Two live copper tabs run down from a drone's battery socket into a closed tub. Seal the joint where they enter.

The datum is the centre of the socket's insulating neck, which ends in a flat face of 56 x 22 mm with 4 mm corners. The tub's flat top lies 2 mm below that face. The tabs, 20 x 5 mm in section, stand at (-13, 4) and (13, -4), their long sides along x. They pass through slots of 23 x 7 mm in the tub, centred on them. Socket and tub are screwed to float together, so the gap stays constant.

The tabs carry up to 660 A at 66.6 V. Water must neither enter the tub nor bridge the two tabs. One per aircraft, 400 a year.

The gap is fixed at 2 mm, so a soft sheet of 3 mm, squeezed by a third, fills it without straining the socket. Closed-cell foam holds no water that could join the two poles. It is laser-cut, as 400 small pads a year don't need a cutting die.

The pad covers the neck's whole face, 56 x 22 mm. That leaves at least 3.5 mm of foam on the tub beyond each slot. A plain ring round both tabs would seal the outside but leave the poles in one common space, so the middle stays solid.

The two openings are cut to exactly 20 x 5 mm, with no clearance: the foam closes on the copper, and 6 mm of it remains between the tabs along x. The pad is laid on the tub first, and the tabs are pushed down through it.

CAD program (OpenSCAD, mm):

```openscad
// Tab gasket, 3 mm thick as cut. The origin lies on the tub's top, below the centre of the neck's face; z points up to the socket.

$fn = 96;

CROSS_W = 54;
CROSS_WALL = 4;
SOCKET_Y = -2;
FLOAT = 0.5;
SOCKET_NECK = [56, 22];
NECK_R = 4;
FOAM_T = 3;
BAR_T = 6;
BAR_FEED = 13;
BARS = [[12, 12], [-12, 20]];  // the plus and minus bars in the tub, to which the tabs are bolted: height from the tub's middle, and distance from its back
TAB_W = 20;
TAB_T = 5;
SIDES = [-1, 1];

WEB_FACE = CROSS_W / 2 - CROSS_WALL;
WEB_Y = WEB_FACE - FLOAT;  // the tub's back
FEEDS = [for (i = [0, 1]) [SIDES[i] * BAR_FEED, BARS[i][1] + BAR_T]];  // where the socket's tabs lie on the bars: x, and distance from the tub's back

// Between the socket's neck and the tub, close round each tab.
module tab_gasket_outline() {
    difference() {
        offset(r = NECK_R)
            square(SOCKET_NECK - 2 * [NECK_R, NECK_R], center = true);
        for (feed = FEEDS)
            translate([feed[0], WEB_Y - feed[1] - TAB_T / 2 - SOCKET_Y])
                square([TAB_W, TAB_T], center = true);
    }
}

linear_extrude(height = FOAM_T)
    tab_gasket_outline();
```
